This is the moving plate of a spring-applied, magnet-released motor brake. Springs push it against a lined disc; the magnet pulls it back 0.2, or 0.5 when worn.

Datum: the shaft's axis and the magnet's front face.
- Magnet body: 156 across, bore 68, coil slot between radii 47 and 63.
- Six springs, 11 across, on radius 70.5, at 10° and every 60°: 1,430 N together.
- Three fixed round posts, 10 across, on radius 72.5 at 40°, 160° and 280°. They guide the plate and stop it turning under its half of the brake's 60 N m.
- Lining on the other side: radii 55 to 66.
- A bearing 62 across must pass through the middle.

The housing's bore is 160 or more. Dry, up to 120 °C. 6,000 a year.

The plate closes a magnetic circuit, so it has to be soft steel and thick enough. At 7.4 thick, its section at radius 47 is 2,190 mm². At 1.6 T that carries 3.5 mWb, for about 2,300 N of pull against 1,430 N of springs. Across the new gap the coil should drive it to about 1.9 T, for 3,300 N.

S235 is blanked to 156 across with a 68 bore, matching the magnet's poles and letting the bearing through. Both faces are then ground, because a gap of 0.2 needs flat plates, and the part is blackened.

Three guides are drilled and reamed to 10.25, so the plate slides on its posts with little rattle. Each takes about 140 N of the torque.

A full round rim would leave a sliver under 0.4 thick outside each guide. A flat at radius 76.2 removes it. The guide then opens by about 7, too narrow for the 10 mm post to escape.

The model, in CadQuery:

```python
"""Armature. z = 0 is its face on the lining; with the brake on and new, the magnet's front face lies at z = 7.6."""

import math
import cadquery as cq

LINER_D = 68
BRAKE_D = 156
BRAKE_BORE = LINER_D
SPACERS = (40, 160, 280)
SPACER_R = 72.5
SPACER_D = 10
ARMATURE_T = 7.4


def polar(radius, angle):
    return radius * math.cos(math.radians(angle)), radius * math.sin(math.radians(angle))


SPACER_XY = [polar(SPACER_R, a) for a in SPACERS]
ARMATURE_GUIDE, ARMATURE_FLAT = SPACER_D + 0.25, SPACER_R + 3.7


def armature_rim():
    """With a flat at each spacer, where the reamed guide opens to the outside."""
    flats = (
        cq.Workplane("XY")
        .polarArray(ARMATURE_FLAT + SPACER_D / 2, SPACERS[0], 360, len(SPACERS))
        .rect(SPACER_D, BRAKE_D / 2)
        .extrude(ARMATURE_T)
    )
    return cq.Workplane("XY").circle(BRAKE_D / 2).extrude(ARMATURE_T).cut(flats)


armature = (
    armature_rim()
    .faces(">Z")
    .workplane(origin=(0, 0, 0))
    .hole(BRAKE_BORE)
    .faces(">Z")
    .workplane(origin=(0, 0, 0))
    .pushPoints(SPACER_XY)
    .hole(ARMATURE_GUIDE)
)

result = armature
```
